What it does: ties an artificial umbilical cord to an artificial placenta in a birth trainer.

- Cord: silicone hose, 8 mm outside, 5 mm bore, pushed on and squeezed by a 5 mm wide ear clamp.
- Placenta: soft rubber, 20 mm thick, with a flat back that lies on a hook-and-loop disc. Datum: that back.
- A well 14 mm across and 11 mm deep from the back gives room for the clamp. The cord leaves through an 8 mm hole to the front.
- The back must stay flat; the rubber can be recessed to suit the anchor.
- Load: students pull the cord with up to 80 N. The rubber must not tear.
- Handled wet at times.
- 400 a year.

The pull has to spread over soft rubber, so the anchor sits behind the placenta and draws on it through a flange. At 26 mm across, with the 14 mm well taken off, 377 mm² bear on the rubber: 80 / 377 = 0.2 MPa. The flange is 2 mm thick and sinks flush into the back.

A 5 mm stem fills the cord's bore without stretching it. Its barb, 6.4 mm across, starts 12 mm from the back, just past the well. Between it and the fillet at the stem's foot lie 8 mm of plain stem, on which the 5 mm clamp closes behind the barb. The tip tapers to 4 mm, so the hose starts easily. In the stem 80 N gives only 4 MPa, but the flange works harder. As a 2 mm plate held round the stem, with the load on a ring of 10.3 mm radius, it bends with about 29 MPa where the stem's foot is a sharp corner. Sintered nylon breaks at about 48 MPa, so repeated pulls can crack such a foot. The foot therefore has a 2 mm fillet, which brings the bending down to about 17 MPa. The hose is pushed on until it meets the fillet, 4 mm from the back.

Sintered nylon is tough, doesn't mind water and needs no tool for a few hundred small pieces.

The part in OpenSCAD (millimetres):

```openscad
// Cord anchor. The cord is clamped on it behind the barb, and its flange draws the placenta from behind: 80 N press the rubber with 0.2 MPa.

$fn = 96;

BARB_L = 4;
LEAD_IN = 0.5;
CORD_BORE = 5;
CORD_BARB = 6.4;
CORD_SPIGOT = 14;
ANCHOR = [26, 2];
FOOT_ROUND = 2;  // round the stem's foot, where the pull bends the flange most

// A barb for the cord's bore, on a round foot.
module cord_spigot(foot_d, foot_l, foot_round) {
    top = foot_l + CORD_SPIGOT;
    r = CORD_BORE / 2;
    rotate_extrude()
        polygon(concat(
            [[0, 0], [foot_d / 2, 0], [foot_d / 2, foot_l]],
            [for (a = [270 : -5 : 180])
                [r + foot_round + foot_round * cos(a), foot_l + foot_round + foot_round * sin(a)]],
            [[r, top - BARB_L], [CORD_BARB / 2, top - BARB_L], [r - LEAD_IN, top], [0, top]]
        ));
}

cord_spigot(ANCHOR[0], ANCHOR[1], FOOT_ROUND);
```
